On top of a stamp a printed sample card, 52.4 x 19 x 0.3 mm, shows what the stamp prints. This part covers it, and a shop assistant must be able to take it off with a fingernail. The housing is 59 mm high and, at its foot, 35 mm deep from front to back. Its top is an arch with 8 mm shoulder radii over walls that lean 0.7°. The seat for this part is sunk 1.2 mm below that skin, is 53.4 mm long, and reaches 9.1 mm down each side from the top. The card lies in a recess 19.6 mm wide and 0.4 mm deep. At both ends of each side, the seat has a groove 4.8 mm long and 0.7 mm deep, from 6.8 to 8.2 mm below the top. A palm may press on it with 200 N. It should sit flush where the hand rests, and 500,000 are made a year.

Clear polycarbonate shows the card and takes a palm's blow. It is moulded in a polished tool as an even 1.2 mm arch that fills the seat flush with the skin. Under load it gives 0.1 mm, rests on the card, and passes the force to the roof.

At 53 mm long it has 0.2 mm at each end. Its sides stop 1.2 mm above the seat's lower edge, which leaves a gap for a fingernail.

Four hooks, one at each corner, snap into the grooves. They are 0.6 mm deep and sloped at 45° both ways, so the window presses on and lifts off without tools. Because they sit at the ends, low end slides can form them and leave no line across the clear top.

Two short ribs at each end of the front shoulder stand 0.5 mm proud for grip.

The part in CadQuery (millimetres):

```python
"""Index window. Z is measured from the housing's foot, 59 mm below its top; the front faces -Y."""

from math import radians, tan
import cadquery as cq

SIDE_DRAFT = 0.7
SECTIONS = [(24.5, 35, 59, 8), (27, 34.5, 58.9, 7.8), (29.5, 32.9, 58.4, 7.1),  # x, depth, height, shoulder radius
            (31.5, 30.9, 57.4, 6.3), (33.2, 28.7, 55.8, 5.5), (34.3, 26.8, 54, 4.8)]
FLAT_X, DEPTH, HEIGHT, SHOULDER_R = SECTIONS[0]
INDEX_X = 26.5
INDEX_T = 1.2
INDEX_Z = 51.1
GRIP_L, GRIP_R, GRIP_PROUD, GRIP_ANGLE, GRIP_PITCH = 4.4, 1.2, 0.5, 143, 26
HOOK_H, HOOK_DEPTH = 1.2, 0.6
SHOULDER_Z = HEIGHT - SHOULDER_R
SHOULDER_Y = DEPTH / 2 - SHOULDER_Z * tan(radians(SIDE_DRAFT)) - SHOULDER_R
SKIRT_Y = SHOULDER_Y + SHOULDER_R - INDEX_T


def arch(inset=0, depth=DEPTH, height=HEIGHT, radius=SHOULDER_R):
    """Solid with the housing's cross section, as long as the window: leaning walls under round shoulders."""
    top = height - inset
    foot_y = depth / 2 - inset
    top_y = foot_y - top * tan(radians(SIDE_DRAFT))
    return (
        cq.Workplane("YZ")
        .polyline([(-foot_y, 0), (foot_y, 0), (top_y, top), (-top_y, top)])
        .close()
        .extrude(INDEX_X, both=True)
        .edges("|X and >Z")
        .fillet(radius - inset)
    )


def crown(outer, inner, above):
    """The band over the housing's top, between two depths under its skin."""
    below = cq.Workplane("XY").box(2 * INDEX_X, 2 * DEPTH, 2 * above)
    return arch(outer).cut(arch(inner)).cut(below)


# grip ribs on the front shoulder
ribs = (
    cq.Workplane("YZ", origin=(INDEX_X, 0, 0))
    .center(-SHOULDER_Y, SHOULDER_Z)
    .polarArray(SHOULDER_R + GRIP_PROUD - GRIP_R, GRIP_ANGLE, GRIP_PITCH, 2, fill=False)
    .circle(GRIP_R)
    .extrude(-GRIP_L)
    .cut(arch(INDEX_T / 2))
)

# snap hooks, sloped both ways so that a nail lifts them out
hook = (
    cq.Workplane("YZ", origin=(INDEX_X, 0, 0))
    .center(SKIRT_Y, INDEX_Z)
    .polyline([(0, 0), (HOOK_DEPTH, HOOK_H / 2), (0, HOOK_H), (-HOOK_DEPTH, HOOK_H / 2)])
    .close()
    .extrude(-GRIP_L)
)

grip = ribs.union(hook).union(hook.mirror("XZ"))
window = crown(0, INDEX_T, INDEX_Z).union(grip).union(grip.mirror("YZ"))

result = window
```
